- Trips an inductive end-of-travel sensor on a gantry robot, and must keep it tripped until the axis has stopped.
- The sensor is 12 mm across and sees steel up to 4 mm away. Its face runs 8 mm off the mounting surface, along the dog's centre line.
- After the dog's edge reaches the sensor's middle, the axis may run on for another 108 mm.
- Two sites use it: a steel beam with two M5 threads on the centre line, 90 mm apart, and an aluminium profile whose 10 mm slot takes M5 nuts at any spacing.
- On the beam, a second sensor runs 28 mm to one side and must not react.
- Chips and coolant mist. 400 a year.

The run-on sets the length. At 130 mm, 22 mm of dog is left beyond the sensor's middle when the axis has gone its full 108 mm, so the 12 mm face is still covered.

Thickness comes from the sensor. At 6 mm the dog passes 2 mm from the face, well inside the 4 mm range, while the bare surface stays 8 mm away and isn't seen. A width of 22 mm covers the face with 5 mm to spare on each side, and ends 11 mm short of the second sensor's rim.

It is laser-cut from S235, tumbled and blackened. Both M5 holes are countersunk, since a raised head would strike the sensor. Set 90 mm apart, they suit the beam's threads and the profile's slot, so one piece serves both axes.

The model, in FreeCAD:

```python
"""Limit dog."""

import FreeCAD as App
import Part
from FreeCAD import Vector

CLEARANCE = {3: 3.4, 4: 4.5, 5: 5.5, 6: 6.6, 8: 9, 10: 11}
SUNK_HEAD = 2.24  # ISO 10642: head over thread


def row(pitch, count, middle=0):
    return [middle + (k - (count - 1) / 2) * pitch for k in range(count)]


LIMIT_DOG, LIMIT_DOG_SCREWS = (130, 22, 6), row(90, 2)  # so long that it still covers its sensor after the full run-on of 108 mm


def turned(profile):
    """A body of revolution about z, from (radius, z) corners."""
    points = [Vector(r, 0, z) for r, z in profile]
    face = Part.Face(Part.makePolygon(points + points[:1]))
    return face.revolve(Vector(0, 0, 0), Vector(0, 0, 1), 360)


def countersunk(m, depth):
    """The cutter for a countersunk through hole, from z = 0 up to its head at z = depth."""
    d, wide = CLEARANCE[m], SUNK_HEAD * m
    return turned([(0, 0), (d / 2, 0), (d / 2, depth - (wide - d) / 2), (wide / 2, depth), (0, depth)])


length, width, thickness = LIMIT_DOG

plate = Part.makeBox(length, width, thickness, Vector(-length / 2, -width / 2, 0))
corners = [e for e in plate.Edges if e.BoundBox.ZLength > thickness / 2]
plate = plate.makeFillet(4, corners)

tool = countersunk(5, thickness)
result = plate.cut([tool.translated(Vector(x, 0, 0)) for x in LIMIT_DOG_SCREWS])
Part.show(result)
```
